- An intermediate gear in a drill's feed drive. It links two small gears whose shafts are too far apart to mesh, and keeps them turning the same way.
- Both small gears: 17 teeth, module 1.75, 20 degrees, 12 mm wide. Each axis is 56 mm from the idler's, almost in line with it.
- Heights count from the seat of the idler's stud. The small gears' teeth start at 1 and 1.5 mm.
- Stud: fixed, 12 mm in diameter, 12.2 mm long under an 18 mm head.
- Bush: bought, sintered bronze, 12 × 16 × 12 mm. It turns on the stud with the gear.
- Load: an overload clutch limits the driven gear to 10 N m, or 10 N m / 14.9 mm = 670 N at each mesh.
- Speed: up to about 150 rpm. Grease is renewed through a hatch.
- 300 a year.

The spacing sets the size: 2 × 56 / 1.75 - 17 gives 47 teeth, 82.25 mm at the pitch circle. I leave the gear a plain disc without a hub, because the bush guides it and no torque goes into the stud. A plain disc is also simple to hob. C45 allows the teeth to be hardened, and the bore is ground afterwards.

The two meshes lie on opposite sides, so their forces add up on the stud: 2 × 670 N = 1.34 kN. Over the bush that is 1,340 N / (12 × 12 mm²) = 9 MPa, which greased sintered bronze carries at 150 rpm.

The bore is 16 mm for the pressed bush. The gear is 11 mm wide, 1 mm less than the bush. Nearly all of that difference stands out below, so the bronze runs on the seat and the steel teeth stay clear of it. At least 10.5 mm of tooth width is still in mesh on both sides.

The part in build123d (millimetres):

```python
"""Feed idler. z = 0 is the gear's lower face, 1 mm above the seat of its stud."""

from math import acos, atan2, cos, degrees, dist, pi, radians, sin, tan
from build123d import *

CUT = Mode.SUBTRACT
UP = (0, 0, 1)
HERE = Location()


def polar(r, angle, centre=(0, 0)):
    return centre[0] + r * cos(radians(angle)), centre[1] + r * sin(radians(angle))


def heading(a, b):
    return degrees(atan2(b[1] - a[1], b[0] - a[0]))


def third_centre(a, from_a, b, from_b):
    """The shaft centre at two given distances from a and b, on the left of the line from a to b."""
    span = dist(a, b)
    return polar(from_a, heading(a, b) + degrees(acos((from_a**2 + span**2 - from_b**2) / (2 * from_a * span))), a)


def in_mesh(a, teeth_a, b, teeth_b, phase_a=0):
    """The angle of a tooth of the gear at b, when the gear at a has a tooth at phase_a."""
    line = heading(a, b)
    return (line + 180 + (line - phase_a) * teeth_a / teeth_b + 180 / teeth_b) % (360 / teeth_b)


BACKLASH = 0.1
RACK_M = 2.5
WORM_M = 2
WORM_D = 28
RACK_FLAT = 42
QUILL_TEETH = 15
QUILL_SHIFT = 0.5
FEED_WHEEL_TEETH = 60
FEED_WORM_X = 114
CROSS_Y = RACK_FLAT + RACK_M * (QUILL_TEETH / 2 + QUILL_SHIFT - 1)
FEED_M = 1.75
FEED_LINK = (17, 47)
WORM_XY = (FEED_WORM_X, CROSS_Y - (WORM_M * FEED_WHEEL_TEETH + WORM_D) / 2)
SLIDING_XY = (50, 77)
IDLER_XY = third_centre(SLIDING_XY, FEED_M * sum(FEED_LINK) / 2, WORM_XY, FEED_M * sum(FEED_LINK) / 2)
IDLER_PHASE = in_mesh(SLIDING_XY, FEED_LINK[0], IDLER_XY, FEED_LINK[1])
IDLER_BORE = 16
LINK_FACE = 12


def listed(places):
    return [places] if isinstance(places, Location) else list(places)


def outline(points, r=0):
    """A polygon as a sketch; a third number rounds that corner, r all the others."""
    if sum(a[0] * b[1] - a[1] * b[0] for a, b in zip(points, [*points[1:], points[0]])) < 0:
        points = points[::-1]
    with BuildSketch() as sketch:
        Polygon(*[p[:2] for p in points], align=None)
        for p in points:
            if radius := p[2] if len(p) > 2 else r:
                fillet(sketch.vertices().sort_by_distance((*p[:2], 0))[0], radius)
    return sketch.sketch


def prism(section, z0, z1, places=HERE, mode=Mode.ADD, r=0):
    """Extrudes a sketch, or a list of corners, from z0 to z1 at each place."""
    section = outline(section, r) if isinstance(section, list) else section
    with BuildPart() as tool:
        extrude(Pos(0, 0, z0) * section, z1 - z0, dir=UP)
    add([p * s for p in listed(places) for s in tool.solids()], mode=mode)


def disc(d, z0, z1, places=HERE, mode=Mode.ADD):
    with Locations(*[p * Pos(0, 0, (z0 + z1) / 2) for p in listed(places)]):
        Cylinder(d / 2, abs(z1 - z0), mode=mode)


def bore(d, z0, z1, places=HERE):
    disc(d, z0, z1, places, CUT)


def involute(m, teeth, shift, backlash, tip):
    """The root radius of teeth of 20 degrees, and three points of a flank: radius, and angle from the tooth's middle."""
    pressure, pitch = radians(20), m * teeth / 2
    base, root = pitch * cos(pressure), pitch - m * (1.25 - shift)
    at_base = (m * (pi / 2 + 2 * shift * tan(pressure)) - backlash) / (2 * pitch) + tan(pressure) - pressure
    start = max(base, root)
    flank = [(r, degrees(at_base - tan(acos(base / r)) + acos(base / r))) for r in (start, 0.55 * start + 0.45 * tip, tip)]
    if start - root < 0.2:
        flank[0] = (root, flank[0][1])
    return root, flank


def gear_section(m, teeth, phase=0, shift=0, backlash=BACKLASH):
    """Involute teeth, 2.25 modules deep; the middle of one lies at the angle phase."""
    root, flank = involute(m, teeth, shift, backlash, m * teeth / 2 + m * (1 + shift))
    with BuildSketch() as sketch:
        edges = []
        for k in range(teeth):
            middle = phase + k * 360 / teeth
            rising, falling = ([polar(r, middle + side * a) for r, a in flank] for side in (-1, 1))
            feet = [polar(root, middle + a) for a in (-flank[0][1], flank[0][1], 360 / teeth - flank[0][1])]
            edges += [Edge.make_three_point_arc(*rising), Edge.make_line(rising[2], falling[2]), Edge.make_three_point_arc(*falling), Edge.make_line(feet[1], feet[2])]
            if flank[0][0] > root:
                edges += [Edge.make_line(feet[0], rising[0]), Edge.make_line(falling[0], feet[1])]
        add(Face(Wire(edges)))
    return sketch.sketch


def teeth_on(m, teeth, z0, z1, phase=0, shift=0):
    prism(gear_section(m, teeth, phase, shift), z0, z1)


with BuildPart() as part:
    teeth_on(FEED_M, FEED_LINK[1], 0, LINK_FACE - 1, IDLER_PHASE)
    bore(IDLER_BORE, 0, LINK_FACE)

result = part.part
```
